A robot's cables leave the rear of its column and must reach a conduit above the shoulder. This part guides and protects them on the way. Datum: the shoulder axis, x to the rear, z from the table.

- Column: flat rear wall at x 170, with a cable window 56 wide and 74 high centred at z 305. M6 threads at y ±53, z 268 and 340.
- Conduit seat: a flat plate 70 × 78 on a level face at z 675, centred at x 34, with M4 screws at ±28 along x and ±32 across. A nut 58 mm over its corners hangs below it.
- The arm, 170 wide, turns below, from z 387 to 494, up to 142° from straight ahead. Above z 380, stay within y ±47.
- An outer arm turns on this arm's elbow, 550 mm from the shoulder. Fully folded, its nose would meet this part, so the controller bars the elbow past 145° while the shoulder is past 100° to the same side.
- Fifteen cables and hoses, a bundle of about 32 mm.
- Conduit pull: 50 N in any direction.
- 400 a year, painted indoor equipment.

The cables need a closed, curving passage from a vertical wall to a level face. A bent tube would need two welded flanges; a casting gives the passage and both faces at once. I sand-cast it in A356 with a core, parted on the middle plane.

It is 84 mm wide with walls of about 5 mm, and its sides slope away from the parting so the pattern draws. It rises behind the arm's sweep and leans forward over the shoulder only above the arm.

The lower flange widens to 126 mm, below the arm, so the four screws lie outside the cable window. The pull is small: 50 N at the conduit makes about 20 N m, or 140 N for each screw.

The wall face, the screw seats and the top are milled. The top is 9 mm thick for the M4 threads, and its Ø60 opening lets the conduit's nut pass. The nut is tightened on its plate first, since no spanner reaches it in the opening.

CAD program (FreeCAD, mm):

```python
"""Cable bracket."""

import math
import FreeCAD as App
import Part
from FreeCAD import Vector

PITCH = {3: 0.5, 4: 0.7, 5: 0.8, 6: 1, 8: 1.25, 10: 1.5}
CLEAR = {3: 3.4, 4: 4.5, 5: 5.5, 6: 6.6, 8: 9, 10: 11}
RUN_OUT = 2.5  # pitches drilled beyond a blind thread


def mirrored(*points):
    return [(x, side * y) for x, y in points for side in (1, -1)]


def corners(x, y, centre=0):
    return mirrored((centre - x, y), (centre + x, y))


BASE_REAR = 170
HARNESS_WINDOW = dict(z=305, w=56, h=74, r=8)
BRACKET = [(174, 250), (205, 250), (239, 313), (224, 330), (224, 555), (75, 678), (-10, 678), (14, 610), (61, 610), (174, 523)]
BRACKET_FACETS = [1, 1, 1, 1, 1, 1, 7, 41, 33, 26]
BRACKET_HALF, BRACKET_KEEL, BRACKET_TOP, BRACKET_R = 42, 15, 675, 3
BRACKET_WALL, BRACKET_ROOF = 5, 9
BRACKET_FOOT = dict(z0=256, z1=352, deep=33, half=63, flange=11, seat=9, rebate=BRACKET_HALF - 2)
BRACKET_SCREWS = [(y, z) for y in (-53, 53) for z in (268, 340)]
FITTING_X = 34
HEAD_BORE = 60
SEAT_THREAD = 12
SEAT_SCREWS = corners(28, 32, FITTING_X)


def above(points, z):
    return [Vector(x, y, z) for x, y in points]


def holes(places, d, depth, direction):
    return [Part.makeCylinder(d / 2, depth, place, direction) for place in places]


def tapped(places, size, depth, direction):
    """Blind threads, with the tap drill's run-out."""
    return holes(places, size, depth, direction) + holes(places, tap_drill(size), depth + RUN_OUT * PITCH[size], direction)


def tap_drill(size):
    return {8: 6.8}.get(size, size - PITCH[size])


def unified(shape):
    """The shape with each run of coplanar faces, lofted ones too, made one face."""
    upgrade = Part.ShapeUpgrade.UnifySameDomain(shape, True, True, True)
    upgrade.allowInternalEdges(False)
    upgrade.build()
    return upgrade.shape()


def drawn_in(outline, insets):
    """A counter-clockwise polygon with each edge moved inward by its own amount."""
    lines = []
    for a, b, inset in zip(outline, outline[1:] + outline[:1], insets):
        nx, ny = (a[1] - b[1]) / math.dist(a, b), (b[0] - a[0]) / math.dist(a, b)
        lines.append((nx, ny, nx * a[0] + ny * a[1] + inset))
    return [((c * f - g * b) / (a * f - e * b), (a * g - e * c) / (a * f - e * b)) for (a, b, c), (e, f, g) in zip(lines[-1:] + lines, lines)]


def across(outline, stations):
    """A solid, the same on both sides of the parting y = 0, through (y, insets) of a side outline."""
    rows = [(-y, insets) for y, insets in stations[:0:-1]] + stations
    wires = []
    for y, insets in rows:
        points = [Vector(x, y, z) for x, z in drawn_in(outline, insets)]
        wires.append(Part.Wire([Part.makeLine(a, b) for a, b in zip(points, points[1:] + points[:1])]))
    return unified(Part.makeLoft(wires, True, True))


def drafted_box(x0, x1, z0, z1, half):
    lean = half * math.tan(math.radians(1.5))
    return across([(x0, z0), (x1, z0), (x1, z1), (x0, z1)], [(0, [0] * 4), (half, [lean] * 4)])


def bracket_body():
    foot, share = BRACKET_FOOT, BRACKET_KEEL / BRACKET_HALF
    z0, z1 = foot["z0"], foot["z1"]
    keel = [share if facet == 1 else 1 for facet in BRACKET_FACETS]
    body = across(BRACKET, [(0, [0] * len(BRACKET)), (BRACKET_KEEL, keel), (BRACKET_HALF, BRACKET_FACETS)])
    body = unified(body.makeFillet(BRACKET_R, [edge for edge in body.Edges if abs(edge.CenterOfMass.y) > 1]))
    body = unified(body.fuse(drafted_box(BASE_REAR - 2, BASE_REAR + foot["deep"], z0, z1, BRACKET_HALF - 2)))
    return unified(body.fuse(drafted_box(BASE_REAR - 3, BASE_REAR + foot["flange"] + 1, z0 - 2, z1 + 2, foot["half"])))


def bracket_room():
    """The cable passage, with its two mouths."""
    walls = [BRACKET_WALL + 1] * 5 + [BRACKET_ROOF + 3, 3 * BRACKET_WALL] + [BRACKET_WALL + 1] * 3
    run, half, keel = BRACKET_HALF - BRACKET_KEEL, BRACKET_HALF - BRACKET_WALL, BRACKET_KEEL - 2
    sides = [max(wall, (half - BRACKET_KEEL) * facet / run + BRACKET_WALL * math.hypot(1, facet / run)) for wall, facet in zip(walls, BRACKET_FACETS)]
    sides[0], walls[0] = 16, 16
    room = across(BRACKET, [(0, walls), (keel, walls), (half, sides)])
    window = HARNESS_WINDOW
    w, h = window["w"], window["h"]
    mouth = Part.makeBox(32, w, h, Vector(BASE_REAR - 4, -w / 2, window["z"] - h / 2))
    mouth = mouth.makeFillet(window["r"], [edge for edge in mouth.Edges if edge.BoundBox.XLength > 1])
    head = Part.makeCylinder(HEAD_BORE / 2, 24, Vector(FITTING_X, 0, BRACKET_TOP - 20))
    return unified(room.fuse(mouth).fuse(head))


foot = BRACKET_FOOT
z0, seat, rebate = foot["z0"], foot["seat"], foot["rebate"]
part = bracket_body().cut(bracket_room())
part = part.cut(Part.makeBox(400, 200, 20, Vector(-100, -100, BRACKET_TOP)))
part = part.cut(Part.makeBox(10, 200, 240, Vector(BASE_REAR - 10, -100, z0 - 120)))
for y in (rebate, -rebate - 30):
    part = part.cut(Part.makeBox(5, 30, 240, Vector(BASE_REAR + seat, y, z0 - 120)))
screws = [Vector(BASE_REAR + seat, y, z) for y, z in BRACKET_SCREWS]
for hole in holes(screws, CLEAR[6], seat, Vector(-1, 0, 0)):
    part = part.cut(hole)
for hole in tapped(above(SEAT_SCREWS, BRACKET_TOP), 4, SEAT_THREAD, Vector(0, 0, -1)):
    part = part.cut(hole)

result = unified(part)
Part.show(result)
```
